When a gland nut is tightened, this part must turn the nut's travel into a grip on a cable of 5.5 to 7 mm, through a rubber sleeve of 9.6 mm, and hold it against 89 N; 4,000,000 a year, outdoors. From the housing's end as datum, the sleeve reaches out 8.2 mm, and the nut's cone, when home, narrows from 13.2 mm at 4.4 mm to 7.7 mm at 8.8 mm, with twelve teeth 0.3 mm high that need gaps to drop into. The housing end is 13 mm across, with a recess 11.6 mm wide and 3.8 mm deep and eight notches 2.4 mm wide and 1.5 mm deep; a rubber collar 2.5 mm long at the bottom of the recess has to be squeezed by a fifth.

The grip has to close evenly round the cable, so I use twelve fingers, one gap for each tooth. Polyamide 6 is stiff enough to press the rubber and still bends, and moulding makes ring, fingers and keys in one shot.

The fingers reach 8.8 mm and taper to 11 mm across near the tips. There the cone is 8.3 mm wide, so they close by 1.34 mm. That takes 2π × 1.34 / 12 = 0.7 mm from each slot. The slots widen from 0.7 mm at the root to 1.2 mm at the tips, which leaves room for the teeth and gives the mould its draft. A small lip covers the end of the rubber.

A pilot of 11.5 mm reaches 1.8 mm into the recess and leaves the collar 2.0 mm. Eight keys, 2.2 mm wide, fill the notches with 0.2 mm of play and stop the ring turning with the nut. On a thin cable the fingers bend far and may keep some set.

CAD program (CadQuery, mm):

```python
"""Claw ring. Drawn as moulded: the nut's cone bends the fingers in, by 1.4 at most, and they grip the jacket through the seal."""

import math

import cadquery as cq

CASTLE_L = 1.5
KEYS = 8
KEYWAY_W = 2.4
SEAT_D = 11.6
SEAL_D = 9.6
SEAL_L = 8.2
CLAWS, CLAW_L, CLAW_SLOT, CLAW_SLOT_DRAFT = 12, 8.8, 0.7, 2
CLAW_BASE_D, CLAW_BASE_L, CLAW_ROOT_D, CLAW_TIP_D, CLAW_LIP_D = 12.9, 1, 12.2, 11, 9
PILOT_L, PILOT_PLAY = 1.8, 0.1
CLAW_BORE = [(-PILOT_L, SEAL_D / 2 + 0.1), (SEAL_L, SEAL_D / 2), (SEAL_L + 0.1, CLAW_LIP_D / 2), (CLAW_L, CLAW_LIP_D / 2)]


def turned(profile):
    """The solid of revolution of (x, radius) points about X."""
    return cq.Workplane("XY").polyline(profile).close().revolve(360, (0, 0, 0), (1, 0, 0))


pilot = (SEAT_D - PILOT_PLAY) / 2
claws = turned([*CLAW_BORE, (CLAW_L, CLAW_TIP_D / 2 - 0.35), (CLAW_L - 0.5, CLAW_TIP_D / 2), (CLAW_BASE_L, CLAW_ROOT_D / 2),
                (CLAW_BASE_L, CLAW_BASE_D / 2), (0, CLAW_BASE_D / 2), (0, pilot), (-PILOT_L, pilot)])

# Each slot runs right across, between two opposite pairs of claws
root = CLAW_SLOT / 2
tip = root + CLAW_L * math.tan(math.radians(CLAW_SLOT_DRAFT))
slot = (
    cq.Workplane("XZ")
    .polyline([(CLAW_BASE_L, -root), (CLAW_BASE_L + CLAW_L, -tip), (CLAW_BASE_L + CLAW_L, tip), (CLAW_BASE_L, root)])
    .close()
    .extrude(CLAW_BASE_D / 2 + 1, both=True)
)
for i in range(CLAWS // 2):
    claws = claws.cut(slot.rotate((0, 0, 0), (1, 0, 0), i * 360 / CLAWS))

# Keys
keys = (
    cq.Workplane("YZ")
    .polarArray(CLAW_BASE_D / 2, 180 / KEYS, 360, KEYS)
    .rect(2, KEYWAY_W - 2 * PILOT_PLAY)
    .extrude(-CASTLE_L)
    .intersect(cq.Workplane("YZ").circle(CLAW_BASE_D / 2).extrude(-CASTLE_L))
)

result = claws.union(keys)
```
